- Carries three worm drives that tune a guitar's bass strings. It is screwed to the side of a wooden head, on a face 19 mm wide.
- Datum: middle roller's axis on that face; X to the head's tip, Z outwards. The face is straight from X -57 to 63.
- Roller shafts, 5.95 mm, pass through at X -35, 0 and 35. Their wheels are 12 mm across, with teeth from Z 3.5 to 8.5.
- Each worm's axis lies 8.5 mm beyond its roller, at Z 6, across the head. Shank 4.45 mm, thread 7.4 mm; worm, shims and spring need 11 mm between supports.
- The worm goes in from the button side, at the head's back. An M8 x 0.5 collar, 3 mm long, closes that support.
- String pull thrusts each worm with 77 N away from its button.
- Screws: 2.2 mm, heads 4.2 mm.
- 24 a year.

Shafts and worms turn directly in this piece, and it is seen. Brass C360 bears well against steel, cuts cleanly and takes a polish. I mill plate and posts from one bar, so no joint can loosen, and bore each pair of posts in line in one set-up.

The plate is 110 x 17 mm with round ends and 1.5 mm thick. Six posts, 10 mm wide and 3 mm thick, stand flush with its long edges and leave the 11 mm that each worm needs.

The posts at the front have a plain 4.5 mm bore and take the thrust. The plate beside them bends most: 77 x 5.25 / 3.75 = 108 MPa over a post's width, safe for half-hard bar. The posts on the button side are tapped M8 x 0.5, wide enough for the worm's thread to pass.

Four 2.4 mm screw holes, at X -46, -14, 21 and 56, lie clear of wheels and posts, so a screwdriver reaches them.

CAD program (FreeCAD, mm):

```python
"""Bass plate. The posts on the buttons' side are tapped M8 x 0.5 for the collars, the others reamed."""

import FreeCAD as App
import Part
from FreeCAD import Vector

ROLLER_PITCH = 35
TUNER_T, TUNER_W, TUNER_FROM, TUNER_TO, TUNER_SCREWS = 1.5, 17, -50, 60, [-46, -14, 21, 56]
MODULE = 0.6
TEETH = 18
WORM_PITCH_D = 6.2
WORM_Z = 6
POST_R = 5
POST_T = 3
SHANK_D = 4.5
COLLAR_THREAD = 8
SHAFT_D = 6
SCREW_HOLE_D = 2.4
WORM_X = (WORM_PITCH_D + MODULE * TEETH) / 2
STATIONS = [-ROLLER_PITCH, 0, ROLLER_PITCH]
side = -1

r = TUNER_W / 2
left, right = TUNER_FROM + r, TUNER_TO - r
outline = Part.Wire([
    Part.LineSegment(Vector(left, -r, 0), Vector(right, -r, 0)).toShape(),
    Part.Arc(Vector(right, -r, 0), Vector(TUNER_TO, 0, 0), Vector(right, r, 0)).toShape(),
    Part.LineSegment(Vector(right, r, 0), Vector(left, r, 0)).toShape(),
    Part.Arc(Vector(left, r, 0), Vector(TUNER_FROM, 0, 0), Vector(left, -r, 0)).toShape(),
])
plate = Part.Face(outline).extrude(Vector(0, 0, TUNER_T))
holes = [Part.makeCylinder(SHAFT_D / 2, TUNER_T, Vector(x, 0, 0)) for x in STATIONS]
holes += [Part.makeCylinder(SCREW_HOLE_D / 2, TUNER_T, Vector(x, 0, 0)) for x in TUNER_SCREWS]
plate = plate.cut(holes)

posts = []
for way, bore in ((side, COLLAR_THREAD), (-side, SHANK_D)):
    y = -way * TUNER_W / 2
    for station in STATIONS:
        x = station + WORM_X
        foot_left, foot_right = Vector(x - POST_R, y, 0), Vector(x + POST_R, y, 0)
        top_left, top_right = Vector(x - POST_R, y, WORM_Z), Vector(x + POST_R, y, WORM_Z)
        profile = Part.Wire([
            Part.LineSegment(foot_left, foot_right).toShape(),
            Part.LineSegment(foot_right, top_right).toShape(),
            Part.Arc(top_right, Vector(x, y, WORM_Z + POST_R), top_left).toShape(),
            Part.LineSegment(top_left, foot_left).toShape(),
        ])
        post = Part.Face(profile).extrude(Vector(0, way * POST_T, 0))
        posts.append(post.cut(Part.makeCylinder(bore / 2, POST_T, Vector(x, y, WORM_Z), Vector(0, way, 0))))

result = plate.fuse(posts).removeSplitter()
Part.show(result)
```
